We need the wheels that run on the inside of a robot's rubber track, in pairs on a common axle; 120 a year. All widths are from the track's middle, for one side.

The axle is 11.96 mm across, ends at 41.4 with an M6 thread, and lies 45 mm above the belt's inner face. The bearing beside the wheel has its face at 14; only its inner ring, 17.1 across, may be touched. A frame plate ends at 20. The belt's drive lugs, 12 high, reach out to 23 and must run past the wheel. The belt's edge is at 50. An M6 screw and an 18 mm washer clamp the wheel on the axle's end. It carries up to 0.9 kN over rubble and 3.5 kN in a kerb strike, in grit and water.

Rolling on rubber with grit in between calls for something tough that cannot rust. Nylon does that at little weight. At 120 a year I turn the wheel from PA6 bar, with nose, rim and bore in one chucking so that they run true.

The axle's height fixes the diameter at 90. The rim runs from 24 to 46, which leaves 1 mm to the lugs and 4 to the belt's edge.

A conical nose reaches in to the bearing. It ends 17 mm across, just under the inner ring's 17.1, so it cannot rub on the seal. From there it widens to 37 at the rim. The body is solid, and a kerb strike presses on its bore with 3500 / (12 x 28) = 10 MPa on average.

Outside, a dish 30 mm across at its floor and 4 deep takes the washer and most of the screw head. Its floor at 42 lies 0.6 beyond the axle's end, so the screw clamps the wheel and not the axle.

The model, in CadQuery:

```python
"""Road wheel."""

import cadquery as cq

ROAD_R = 45
WHEEL_BEARING = (12, 28, 8, 17.1)  # 6001: bore, outside, width, inner ring
AXLE_D = 12
BEARING_GAP = 12
BEARING_FACE = BEARING_GAP / 2 + WHEEL_BEARING[2]
WHEEL_IN, WHEEL_W, WHEEL_DISH, WHEEL_DISH_H = 24, 22, 30, 4
WHEEL_FLOOR = WHEEL_IN + WHEEL_W - WHEEL_DISH_H
SPACER_D = 17


def road_wheel_outside():
    """Radius and z from the track's middle; the nose bears on the inner ring only."""
    rim, face = ROAD_R, WHEEL_IN + WHEEL_W
    return [
        (SPACER_D / 2, BEARING_FACE),
        (SPACER_D / 2 + 10, WHEEL_IN),
        (rim - 1, WHEEL_IN),
        (rim, WHEEL_IN + 1),
        (rim, face - 1),
        (rim - 1, face),
    ]


def make_road_wheel():
    bore, dish = AXLE_D / 2, WHEEL_DISH / 2
    return (
        cq.Workplane("XZ")
        .polyline(
            [
                *road_wheel_outside(),
                (dish + 2, WHEEL_IN + WHEEL_W),
                (dish, WHEEL_FLOOR),
                (bore, WHEEL_FLOOR),
                (bore, BEARING_FACE),
            ]
        )
        .close()
        .revolve(360, (0, 0), (0, 1))
    )


result = make_road_wheel()
```
